This is the upright arm of a truck's hand tiller, between its tilt joint and its grips. Heights are from the tilt axis, with the arm upright.

- Foot: two pivot plates are welded outside it, inner faces 57.15 mm apart. Its end, at height 26, lands on the joint's stops.
- Inside: a gas spring 15 across, a 12 × 26 × 40 switch, and leads.
- Spring's upper axle: 5.9 mm, crosswise, height 130, 4 behind the axis.
- Spring's lower end: a 6 mm rod, pinned to the joint 13 in front of the axis and 13 below it. The arm tilts forward by up to 75°; the pin stays.
- Switch: two M3 screws from the front, heights 42.5 and 62.5, 16.5 right of centre; its gap of 2 to a steel cam on the joint, 30.5 from the axis, must be adjustable.
- Handlebar: 19.05 tube, crosswise, height 256, held by a 5 mm pin from front to back.
- Leads leave to the rear near height 236.
- A person may push the grips with 400 N. 300 a year.

The contents set the section, not the load. Rectangular tube of 57.15 × 44.45 × 3 fits between the pivot plates and leaves 51 × 38 inside for spring, switch and leads. Pushing with 400 N gives 400 × 230 mm = 92 N·m at the foot. With the front slot taken off, the tube has about 6,750 mm³ there, so about 14 MPa.

It is S235 tube, sawn square to 246 long, from height 26 to 272. The sawn end itself is the stop face. Then it is only drilled and slotted: 6 mm for the spring axle, 19.5 for the handlebar and 5 for its pin.

The switch's two slots are 3.4 wide and 6.4 long, so the switch shifts 3 mm along the arm to set its gap. A 16 mm hole in the rear wall lets the leads out. A 7 mm slot runs up the front from the foot to height 70. The spring's rod, which swings toward the front wall as the arm tilts, would clear the whole wall by 2 mm; the slot only adds room.

The model, in CadQuery:

```python
"""Tiller arm."""

import cadquery as cq

CLEAR = {3: 3.4, 4: 4.5, 5: 5.5, 6: 6.6, 8: 9, 10: 11, 14: 15}
SENSING_GAP = 2  # the inductive safety switches are surely on within 3.2 of steel, and surely off beyond 6
TUBE_WALL = 3
TUBE_R = 6
KNUCKLE_R = 26
ARM_W, ARM_D, ARM_TOP, GRIP_Z = 57.15, 44.45, 272, 256  # heights above the pivot
SPRING_TOP = (4, 130)
SPRING_PIN = 6
CAM_R = 30.5
TILT_SWITCH_X = 16.5
TILT_FACE_Z = CAM_R + SENSING_GAP
TILT_SWITCH_HOLES = [(TILT_SWITCH_X, TILT_FACE_Z + z) for z in (10, 30)]
TILT_SWITCH_SLOT = 6.4
ARM_SLOT_W, ARM_SLOT_TOP = 7, 70


def box_tube(u, v, wall, r, span):
    base = cq.Workplane("XY", origin=(0, 0, span[0]))
    height = span[1] - span[0]
    outer = base.rect(u, v).extrude(height).edges("|Z").fillet(r)
    inner = base.rect(u - 2 * wall, v - 2 * wall).extrude(height).edges("|Z").fillet(r - wall)
    return outer.cut(inner)


side = cq.Workplane("YZ")  # coordinates are (y, z)
front = cq.Workplane("XZ")  # coordinates are (x, z); extrudes towards -y

result = (
    box_tube(ARM_W, ARM_D, TUBE_WALL, TUBE_R, (KNUCKLE_R, ARM_TOP))
    .cut(side.pushPoints([SPRING_TOP]).circle(SPRING_PIN / 2).extrude(ARM_W, both=True))
    .cut(side.pushPoints([(0, GRIP_Z)]).circle(19.5 / 2).extrude(ARM_W, both=True))
    .cut(front.pushPoints([(0, GRIP_Z)]).circle(5 / 2).extrude(ARM_D, both=True))
    .cut(front.pushPoints([(0, ARM_SLOT_TOP / 2)]).slot2D(ARM_SLOT_TOP, ARM_SLOT_W, 90).extrude(ARM_D))
    # to set the switch's gap
    .cut(front.pushPoints(TILT_SWITCH_HOLES).slot2D(TILT_SWITCH_SLOT, CLEAR[3], 90).extrude(ARM_D))
    # lets the leads out to the rear
    .cut(front.pushPoints([(12, GRIP_Z - 20)]).circle(16 / 2).extrude(-ARM_D))
)
```
